A lift's ball nut pushes up on a steel shelf, and the shelf must pass that force to a 32 mm steel lift plate in front of it. This part joins shelf and plate. Datum: the shelf's seat on the nut, and the plate's rear face.

- Shelf: 124 mm wide, from 1 mm below to 19 mm above the datum; its front edge is cut to suit this part.
- Two 10 mm webs stand on the shelf, 50 mm to each side of the middle, and reach up to 129 mm.
- Nut axis: 146 mm behind the plate.
- Force: 8.1 kN upwards in normal lifting, 25 kN if the lift jams.
- Shelf and plate must end up square to each other.
- Removable from behind; the plate may be tapped.
- Room: 200 mm to each side, 40 mm down, 180 mm up.
- Dry, indoors. 150 a year.

The upward force acts 146 mm behind the plate, so it tries to peel this part off at its lower edge. In a jam the moment is 25 × 0.146 = 3.65 kN m.

A flat S355 plate, 16 mm thick, 200 mm wide and 148 mm high, spreads it. Shelf and webs are welded to it. Six M10 screws hold it: two low down, 82 mm to each side, and four along the top. The lower pair is 131 mm from the upper edge, about which the plate would tip, and takes about 14 kN each in a jam, well within an M10 of class 8.8.

The lower screws stand outside the shelf. Two of the upper ones pass between the webs, with room for their heads. The outline is laser cut from 18 mm plate. Welding pulls the plate out of flat, so its front is faced afterwards, down to the 16 mm drawn, and that face is the reference for milling the nut's seat square.

The model, in FreeCAD:

```python
"""Nut bracket back."""

import FreeCAD as App
import Part
from FreeCAD import Vector


def signed(*values):
    return [s * v for v in values for s in (-1, 1)]


def grid(firsts, seconds):
    return [(a, b) for a in firsts for b in seconds]


CLEAR = {3: 3.4, 4: 4.5, 5: 5.5, 6: 6.6, 8: 9, 10: 11, 12: 13.5}
WELD_LAND = 8
NUT_SHELF = dict(z=600)
NUT_BACK = dict(t=16, x=100, z=(588, 736), screws=[*grid(signed(82), (605, 725)), *grid(signed(30), [725])])

b = NUT_BACK
low, high = [z - NUT_SHELF["z"] for z in b["z"]]
back = Part.makeBox(2 * b["x"], b["t"], high - low, Vector(-b["x"], 0, low))
corners = [e for e in back.Edges if e.BoundBox.YLength > b["t"] / 2]
back = back.makeFillet(WELD_LAND, corners)

holes = [
    Part.makeCylinder(CLEAR[10] / 2, b["t"] + 2, Vector(x, -1, z - NUT_SHELF["z"]), Vector(0, 1, 0))
    for x, z in b["screws"]
]
back = back.cut(holes)

result = back
Part.show(result)
```
